The current path of a solar connector, 45 A at 85 °C ambient, runs from a 10 mm² stranded conductor through this part to a Ø4.0 mm pin. From its front end, which stops against a shoulder round a Ø4.4 hole, it slides in a bore of Ø5.6; it must hold a spring band of Ø4.6 outside and 8.2 mm long near the front, and from 16.8 to 22.8 mm a sleeve of 0.15 mm strip, Ø5.1 inside, that may not stand proud. The cable's jacket can come no nearer than 31 mm, the conductor is fixed on site with crimping pliers, and 2,000,000 contacts are needed a year.

Copper strip, 0.4 mm thick, is blanked and rolled in a progressive die, then tinned. At this volume that avoids boring a tube from bar.

The tube is Ø5.4 with a Ø4.6 bore for the band. Its section is π × (2.7² − 2.3²) = 6.3 mm². Two tabs across the seam keep its edges in step.

The mouth is turned in to Ø4.15, which leads the pin and stops the band coming forward. This is done last, after tinning and with the band in place, as a band of Ø4.6 cannot go in through Ø4.15. Three dents, 0.2 mm deep, start 9.0 mm from the front and stop it going back, with 0.1 mm of play. The sleeve's seat is necked to Ø5.1, so the sleeve ends flush with the tube.

The last 5 mm is an open U barrel with wings 3.3 mm high for the pliers to curl in. Three grooves across it bite into the strands. The open neck ahead of it has about 3.7 mm², so 45 A gives 12 A/mm², over only 3.2 mm.

The model, in build123d:

```python
"""Socket contact."""

from build123d import *

TUBE_D, STRIP, TUBE_L, CONTACT_L = 5.4, 0.4, 23.8, 32
TUBE_R, TUBE_BORE_R = TUBE_D / 2, TUBE_D / 2 - STRIP
ENTRY_D, RIM_L = 4.15, 0.7
SEAM = 0.1
TAB_X = (3.7, 12.7)
TAB_W = 2
TAB_ANGLE = 44
DENTS, DENT_L, DENT_ANGLE, DENT_DEPTH = 3, 1.6, 20, 0.2
SEAT_X, SEAT_D, SEAT_RAMP, END_PLAY = 16.8, 5.1, 0.25, 0.1
BARREL_X, BARREL_RISE, WING_H, WING_FLARE, WING_R, NECK_H, NECK_R = 27, 0.9, 3.3, 5, 0.5, 0.7, 1.2
SERRATIONS, SERRATION_PITCH, SERRATION_W, SERRATION_DEPTH = 3, 1.3, 0.35, 0.1
BAND_L = 8.2
BAND_X = RIM_L
SLEEVE_L = 6


def outline(points, plane=Plane.XY):
    """A closed sketch through the points."""
    with BuildSketch(plane) as sketch:
        with BuildLine():
            Polyline(*points, close=True)
        make_face()
    return sketch.sketch


def turned(profile, angle=360, middle=180):
    """A profile revolved about X; middle is counted from +Y toward +Z."""
    with BuildPart() as body:
        revolve(outline(profile).rotate(Axis.X, middle - angle / 2), Axis.X, angle)
    return body.part


def around(shape, count):
    """A circular pattern about X."""
    return [shape.rotate(Axis.X, 360 * i / count) for i in range(count)]


def wall(line, thickness):
    """The profile of a strip that lies inside the line."""
    return line + [(x, r - thickness) for x, r in reversed(line)]


def trough(x, rise, wing, r=TUBE_R):
    """The open U of neck and crimp barrel, from the bore out to r, with wings of that height."""
    with BuildSketch(Plane.YZ.offset(x)) as shape:
        with BuildLine():
            tips = []
            for radius in (r, TUBE_BORE_R):
                floor = CenterArc((0, rise), radius, 180 + WING_FLARE, 180 - 2 * WING_FLARE)
                tips.append([PolarLine(floor @ end, wing, 90 + lean) @ 1 for end, lean in ((0, WING_FLARE), (1, -WING_FLARE))])
            for outer, inner in zip(*tips):
                Line(outer, inner)
        make_face()
    return shape.sketch


def open_neck(rise):
    """The ramp from tube to barrel; its edges sweep up into the wings."""
    with BuildPart() as neck:
        loft([trough(TUBE_L, 0, WING_H), trough(BARREL_X, rise, WING_H)], ruled=True)
        with BuildSketch(Plane.XZ) as relief:
            Polygon((TUBE_L, NECK_H), (BARREL_X, rise + NECK_H), (BARREL_X, TUBE_D), (TUBE_L, TUBE_D), align=None)
            fillet(relief.vertices().sort_by_distance((BARREL_X, 0))[0], NECK_R)
        extrude(amount=TUBE_D, both=True, mode=Mode.SUBTRACT)
    return neck.part


def rolled_contact(profile, rise):
    """Tube of that profile with its tabbed seam, open neck, and crimp barrel raised toward the axis."""
    with BuildPart() as barrel:
        extrude(trough(BARREL_X, rise, WING_H), CONTACT_L - BARREL_X, dir=(1, 0, 0))
        fillet([edge for edge in barrel.edges() if edge.length < 1.1 * STRIP], WING_R)
    with BuildPart() as contact:
        add(turned(profile))
        add(contact_seam(), mode=Mode.SUBTRACT)
        add([open_neck(rise), barrel.part])
    return contact.part


def contact_seam():
    """The gap along the top of the tube, which steps round two locating tabs."""
    def sector(x, width, start, end):
        return turned(wall([(x - width / 2, TUBE_R + 0.5), (x + width / 2, TUBE_R + 0.5)], 1.5), end - start, 90 + (start + end) / 2)
    with BuildPart() as seam:
        with Locations((-1, 0, TUBE_R - 0.3)):
            Box(TUBE_L + 2, SEAM, 1.2, align=(Align.MIN, Align.CENTER, Align.CENTER))
        for x in TAB_X:
            add(sector(x, TAB_W + 2 * SEAM, 0, TAB_ANGLE + 6))
            add(sector(x, TAB_W, -10, TAB_ANGLE), mode=Mode.SUBTRACT)
    return seam.part


seat_end, dent_x = SEAT_X + SLEEVE_L, BAND_X + BAND_L + END_PLAY
outside = [(0, ENTRY_D / 2 + STRIP), (RIM_L / 2, TUBE_R - 0.05), (RIM_L, TUBE_R), (SEAT_X - SEAT_RAMP, TUBE_R),
           (SEAT_X, SEAT_D / 2), (seat_end, SEAT_D / 2), (seat_end + SEAT_RAMP, TUBE_R), (TUBE_L, TUBE_R)]
dent = [(dent_x, TUBE_R - DENT_DEPTH), (dent_x + DENT_L, TUBE_R)]
with BuildPart() as contact:
    add(rolled_contact(wall(outside, STRIP), BARREL_RISE))
    # Dents behind the band
    add(around(turned(wall(dent, STRIP), DENT_ANGLE, 270), DENTS))
    add(around(turned(wall(dent, -STRIP), DENT_ANGLE, 270), DENTS), mode=Mode.SUBTRACT)
    # Serrations in the crimp barrel
    for i in range(1, SERRATIONS + 1):
        extrude(trough(CONTACT_L - i * SERRATION_PITCH, BARREL_RISE, WING_H / 4, TUBE_BORE_R + SERRATION_DEPTH),
                SERRATION_W, dir=(1, 0, 0), mode=Mode.SUBTRACT)

result = contact.part
```
